Mount for the electric motor of a model aeroplane: it carries the motor ahead of the firewall on four pillars. The motor's axis is the datum.

What it joins:
- the motor's rear face, with four M4 threads on a 30 mm circle at 45° to the vertical. A retaining ring of 11 mm and the shaft's end stick out up to 2 mm in the middle. Four 7 mm cooling holes, 16 mm from the axis at the top, the bottom and both sides, must stay open;
- four pillars, 12 mm in diameter, on a 50 mm square, clamped by M4 screws put in from the front past the 50 mm motor.

What it bears: 52 N of thrust forward and 1.3 N m of torque, with constant vibration.

The cowl leaves a circle of about 140 mm. Every gram in the nose counts. 200 a year.

The load goes from four screws near the axis to four pillars further out on the same diagonals. A flat cross follows those lines with the least metal. It is cut by laser from 3 mm aluminium 6061-T6 and tumbled to take off the burrs.

A 40 mm disc backs the motor. Four arms, 13 mm wide, run to the pillars and cover their 12 mm faces. Overall the cross is 63 mm square.

Each arm carries 13 N of thrust over 20.4 mm, from motor screw to pillar. 13 × 20.4 over 13 × 3² / 6 gives 14 MPa, far below the alloy's yield. Because the load vibrates, the corners between arms and disc are rounded to 4 mm.

All eight screw holes are 4.5 mm, so the M4 screws drop in without reaming. A 16 mm hole in the middle clears the retaining ring and the shaft's end.

A whole disc would shut all four of the motor's cooling holes, which lie 12.5 to 19.5 mm from the axis, and the motor could overheat at full power. So the disc has four round-ended notches, 8 mm wide, at the top, the bottom and both sides, from its edge to 12 mm from the axis. They clear the 7 mm holes by 0.5 mm and leave the arms their full width.

The model, in FreeCAD:

```python
"""Motor cross."""

import math
import FreeCAD as App
import Part
from FreeCAD import Vector

M4_HOLE = 4.5
MOTOR_BOLTS = 30
CROSS_T = 3
CROSS_BOLTS = 50
Z = Vector(0, 0, 1)
sin = lambda a: math.sin(math.radians(a))
cos = lambda a: math.cos(math.radians(a))


def holes(d, *spots):
    return [Part.makeCylinder(d / 2, CROSS_T, Vector(x, y, -CROSS_T / 2)) for x, y in spots]


def corners(x, y, centre=(0, 0)):
    return [(centre[0] + i * x, centre[1] + j * y) for i in (1, -1) for j in (1, -1)]


def slot(length, width):
    """Slot along x, with length between the centres of its ends."""
    x, r, z = length / 2, width / 2, -CROSS_T / 2
    edges = [
        Part.LineSegment(Vector(-x, -r, z), Vector(x, -r, z)).toShape(),
        Part.Arc(Vector(x, -r, z), Vector(x + r, 0, z), Vector(x, r, z)).toShape(),
        Part.LineSegment(Vector(x, r, z), Vector(-x, r, z)).toShape(),
        Part.Arc(Vector(-x, r, z), Vector(-x - r, 0, z), Vector(-x, -r, z)).toShape(),
    ]
    return Part.Face(Part.Wire(edges)).extrude(Vector(0, 0, CROSS_T))


MOTOR_POSTS = corners(CROSS_BOLTS / 2, CROSS_BOLTS / 2)
BASE_HOLES = [(MOTOR_BOLTS / 2 * cos(a), MOTOR_BOLTS / 2 * sin(a)) for a in range(45, 360, 90)]

# the disc's seam is turned into an arm, so that it leaves no edge on the rim
disc = Part.makeCylinder(20, CROSS_T, Vector(0, 0, -CROSS_T / 2)).rotated(Vector(), Z, 45)
arms = [slot(CROSS_BOLTS / cos(45), 13).rotated(Vector(), Z, turn) for turn in (45, -45)]
cross = disc.multiFuse(arms).removeSplitter()

# upright edges where the arms meet the disc
inner = [
    e for e in cross.Edges
    if abs(e.CenterOfMass.z) < 0.01 and math.hypot(e.CenterOfMass.x, e.CenterOfMass.y) < 21
]
cross = cross.makeFillet(4, inner)

cuts = holes(M4_HOLE, *MOTOR_POSTS, *BASE_HOLES)
cuts += holes(16, (0, 0))
for turn in range(0, 360, 90):  # notches over the motor's cooling holes, from the disc's edge to 12 mm from the axis
    cuts.append(slot(8, 8).translated(Vector(20, 0, 0)).rotated(Vector(), Z, turn))

result = cross.cut(cuts).removeSplitter()
Part.show(result)
```
